This part carries a six-axis robot arm on its mounting face. Datum: that face and the arm's upright axis.

Below are six M10 threads on a 210 mm circle and two 8 mm pins on the same circle, 180° apart, each midway between two threads. A 108 mm hole in the middle of the face lets the power plug and its cable through. The face may be up to 250 mm across. Above, the first joint meets the foot on a plane at 94 mm. It has a rim of 126 mm bore and 146 mm outside with eighteen face teeth, 1.6 mm high with 30° flanks, one of them 2 mm wider, and a 3 mm clocking pin on the bore's edge that stands out 5 mm, 90° anticlockwise from the wide tooth as seen from above. A clamp grips both rims behind, on 30° faces running down to a 138 mm neck, and needs 8.5 mm of height.

A lamp ring, 152.2 x 180.6 mm and 5 mm high, sits just below the clamp, with a lead. An M20 x 1.5 power socket faces down on the axis. Loads are 900 N m of tilting moment and 900 N m of torque. Indoor use, 500 a year.

Nearly every surface is round about one axis, so the foot is turned from 6061; pockets and tooth hollows are milled.

It widens from 180 mm under the lamp to 245 mm at the face, to reach the 210 mm circle. There the tilting moment pulls 4 x 900 / (6 x 0.21) = 2.9 kN on the worst screw. Six pockets, open outward, let a key reach the screws from above. The heads sit on 10 mm of metal.

One pin has a round hole. The other has a slot 2 mm longer along the radius, so it only clocks the foot and tolerances on the pins' distance cannot jam it.

A 5 mm web at 30 mm height carries the socket and leaves a cavity below for its plug. Holes in web and wall lead the lamp's wires up to the ledge. The hollows on top are 0.3 mm deeper than the teeth and the lands stand back 0.2 mm, so the flanks bear and the joint has no play.

The part in CadQuery (millimetres):

```python
"""Foot."""

import math
import cadquery as cq

SHOULDER_HEIGHT = 236.3
BASE_MAIN = 142.3

# large joint
R = 90  # housing
GAP = 8.5  # half the width of a seal band
RIM_R = 73  # coupling rim
NECK_R = 69
BORE_R = 63
RIM_T = 3.3
TOOTH_H = 1.6  # face teeth
TOOTH_W = 4
TEETH, FLANK, WIDE_TOOTH, TIP_GAP, LAND_GAP = 18, 30, 2, 0.3, 0.2  # tips and lands stand clear, so that the flanks wedge
CLOCK_NOTCH = (4, 6)
ROOT_T = RIM_T + (RIM_R - NECK_R) * math.tan(math.radians(FLANK))
CLEAR_M10 = 11

FOOT_H = SHOULDER_HEIGHT - BASE_MAIN
FOOT_R, FOOT_RIM, FOOT_CONE, FOOT_BOLT_R, FOOT_BOLTS = 122.5, 15, 68, 105, 6
FOOT_POCKET_R, FOOT_POCKET_Z, FOOT_POCKET_FLARE, FOOT_PIN_D = 12, 20, 35, 8
FOOT_SEAT_Z, FOOT_SEAT_D, FOOT_SLOT = 10, 18, 2
FOOT_WEB_Z, FOOT_WEB_T, FOOT_CAVITY_R, ARM_SOCKET_D = 30, 5, 92, 20
LIGHT_RING_H, LIGHT_RING_R, LIGHT_LEAD_R, LIGHT_LEAD_D = 5, 76, 81, 6


def polar(r, angle):
    return r * math.cos(math.radians(angle)), r * math.sin(math.radians(angle))


def tooth_width(k):
    return TOOTH_W + (WIDE_TOOTH if k == 0 else 0)


def coupling():
    """A rim with a 30 degree clamp face. It meets its mate on z = 0, with hollows for the face teeth."""
    run = 1 / math.tan(math.radians(FLANK))
    rim = (
        cq.Workplane("XZ")
        .polyline([
            (BORE_R, LAND_GAP), (RIM_R, LAND_GAP), (RIM_R, RIM_T),
            (NECK_R, ROOT_T), (NECK_R, GAP), (BORE_R, GAP),
        ])
        .close()
        .revolve(360, (0, 0, 0), (0, 1, 0))
    )
    tip = TOOTH_H + TIP_GAP
    for k in range(TEETH):
        root = tooth_width(k) / 2 + TOOTH_H * run
        top = root - tip * run
        hollow = (
            cq.Workplane("YZ", origin=(BORE_R - 2, 0, 0))
            .polyline([(-root, 0), (root, 0), (top, tip), (-top, tip)])
            .close()
            .extrude(RIM_R - BORE_R + 3)
            .rotate((0, 0, 0), (0, 0, 1), 360 * k / TEETH)
        )
        rim = rim.cut(hollow)
    notch_d, notch_depth = CLOCK_NOTCH
    return rim.cut(cq.Workplane("XY").center(0, -BORE_R).circle(notch_d / 2).extrude(notch_depth))


def foot_pocket():
    """A bolt pocket: round at the back, opening outward."""
    x, y = polar(FOOT_POCKET_R, 90 + FOOT_POCKET_FLARE)
    dx, dy = polar(40, FOOT_POCKET_FLARE)
    x += FOOT_BOLT_R
    return (
        cq.Workplane("XY", origin=(0, 0, FOOT_POCKET_Z))
        .moveTo(x, y)
        .threePointArc((FOOT_BOLT_R - FOOT_POCKET_R, 0), (x, -y))
        .lineTo(x + dx, -y - dy)
        .lineTo(x + dx, y + dy)
        .close()
        .extrude(FOOT_H)
    )


def foot_slot():
    """The second pin only clocks the foot"""
    width = FOOT_PIN_D + 0.05
    return cq.Workplane("XY").center(0, FOOT_BOLT_R).slot2D(FOOT_SLOT + width, width, 90).extrude(10)


def make_foot():
    top, floor = FOOT_H - GAP, FOOT_WEB_Z + FOOT_WEB_T
    ledge = top - LIGHT_RING_H
    foot = (
        cq.Workplane("XZ")
        .polyline([
            (0, FOOT_WEB_Z), (FOOT_CAVITY_R - 6, FOOT_WEB_Z), (FOOT_CAVITY_R, 0),
            (FOOT_R - 1, 0), (FOOT_R, 1), (FOOT_R, FOOT_RIM), (R, FOOT_CONE),
            (R, ledge), (LIGHT_RING_R, ledge), (LIGHT_RING_R, top), (BORE_R, top), (BORE_R, floor), (0, floor),
        ])
        .close()
        .revolve(360, (0, 0, 0), (0, 1, 0))
    )
    for z, radius in ((FOOT_WEB_Z, 2), (FOOT_RIM, 4), (FOOT_CONE, 15), (floor, 2)):
        foot = foot.edges("%CIRCLE").filter(lambda e: abs(e.Center().z - z) < 0.01).fillet(radius)

    foot = foot.union(coupling().rotate((0, 0, 0), (1, 0, 0), 180).translate((0, 0, FOOT_H)))

    pocket = foot_pocket()
    for k in range(FOOT_BOLTS):
        foot = foot.cut(pocket.rotate((0, 0, 0), (0, 0, 1), 360 * k / FOOT_BOLTS))
    foot = (
        foot.copyWorkplane(cq.Workplane("XY", origin=(0, 0, FOOT_POCKET_Z)))
        .polarArray(FOOT_BOLT_R, 0, 360, FOOT_BOLTS)
        .cboreHole(CLEAR_M10, FOOT_SEAT_D, FOOT_POCKET_Z - FOOT_SEAT_Z, FOOT_POCKET_Z)
    )

    foot = foot.cut(cq.Workplane("XY").center(0, -FOOT_BOLT_R).circle((FOOT_PIN_D + 0.03) / 2).extrude(10))
    foot = foot.cut(foot_slot())

    # M20 x 1.5 for the arm's socket
    foot = foot.cut(cq.Workplane("XY", origin=(0, 0, FOOT_WEB_Z)).circle(ARM_SOCKET_D / 2).extrude(FOOT_WEB_T))
    leads = (
        cq.Workplane("XY", origin=(0, 0, FOOT_WEB_Z - 1))
        .pushPoints([(0, LIGHT_LEAD_R), (0, LIGHT_LEAD_R / 2), (0, -LIGHT_LEAD_R / 2)])
        .circle(LIGHT_LEAD_D / 2)
        .extrude(ledge - FOOT_WEB_Z + 1)
    )
    return foot.cut(leads)


result = make_foot()
```
